- Guides a piston rod where it leaves a small air cylinder, and keeps the rod's lip seal in place.
- Rod: stainless steel, ground to 7.96 mm, sliding 30 mm at up to 500 mm/s. It floats at its outer end, so side load is small.
- Inner neighbour: an aluminium cover with a recess 12 mm across and 6 mm deep. The seal, 2.5 mm long, lies at the bottom.
- Outer neighbour: a 17 x 1 mm circlip in the cylinder's 17 mm bore.
- Thrust from cover and seal at 1.05 MPa proof pressure: 186 N, passed to the circlip.
- Length between cover and circlip adds to the cylinder, so keep it short.
- Greased at assembly; dry air.
- 4,000 a year.

One small bush can do both jobs. Brass C360 runs well against a stainless rod and turns quickly, so I turn it from bar with the bore drilled 0.2 mm under size, nickel plate it and ream the bore last. The reamer takes the nickel out of the bore, so the rod runs on bare brass and the plating takes nothing from its clearance.

The bore is 8 mm, which gives the 7.96 mm rod 0.04 mm of clearance. A spigot, 11.94 mm across and 3 mm long, centres the bush in the cover's recess. With the 2.5 mm seal behind it, 0.5 mm of the recess stays free, so the seal is kept but never squeezed lengthwise.

A flange 16.8 mm across and 1.2 mm thick lies between cover and circlip and passes on the 186 N. Only the flange adds length to the cylinder. The spigot lies inside the cover, yet it brings the guiding length of the bore to 3.9 mm.

The part in build123d (millimetres):

```python
"""Seal support."""

from math import radians, tan
from build123d import *

ROD_D = 8
EDGE = 0.3
GLAND_D = 12
SUPPORT_D, SUPPORT_FLANGE, SUPPORT_SPIGOT, SUPPORT_PLAY = 16.8, 1.2, 3, 0.06
UP = (0, 0, 1)


def outline(corners):
    """A sketch through corners (u, v), or (u, v, radius) where they are rounded."""
    with BuildSketch() as sketch:
        Polygon(*[c[:2] for c in corners], align=None)
        for u, v, radius in (c for c in corners if len(c) == 3):
            fillet(sketch.vertices().sort_by_distance((u, v, 0))[0], radius)
    face = sketch.sketch.face()
    return face if face.normal_at().Z > 0 else -face


def half_section(*corners):
    """The section of a round piece on the z axis, through corners (diameter, z)."""
    return Plane.XZ * outline([(c[0] / 2, *c[1:]) for c in corners])


def facing(way, points):
    """Places on a face that looks this way."""
    return Locations(*[Plane(p, z_dir=way) for p in points])


def drill_point(d):
    return d / 2 / tan(radians(59))


def hole(*steps, point=False, mouth=EDGE):
    """Cuts a hole of steps (diameter, depth) with a chamfered mouth at each current place."""
    first, (last, floor) = steps[0][0], steps[-1]
    corners, top = [(0, 0), (first + 2 * mouth, 0)], mouth
    for d, depth in steps:
        corners += [(d, -top), (d, -depth)]
        top = depth
    corners.append((0, -floor - point * drill_point(last)))
    add(Solid.revolve(half_section(*dict.fromkeys(corners)), 360, Axis.Z), mode=Mode.SUBTRACT)


spigot, end = GLAND_D - SUPPORT_PLAY, SUPPORT_FLANGE + SUPPORT_SPIGOT
with BuildPart() as support:
    revolve(half_section((0, 0), (SUPPORT_D, 0), (SUPPORT_D, SUPPORT_FLANGE), (spigot, SUPPORT_FLANGE), (spigot, end - EDGE),
                         (spigot - 2 * EDGE, end), (0, end)), Axis.Z)
    with facing(UP, [(0, 0, end)]):
        hole((ROD_D, end))

result = support.part
```
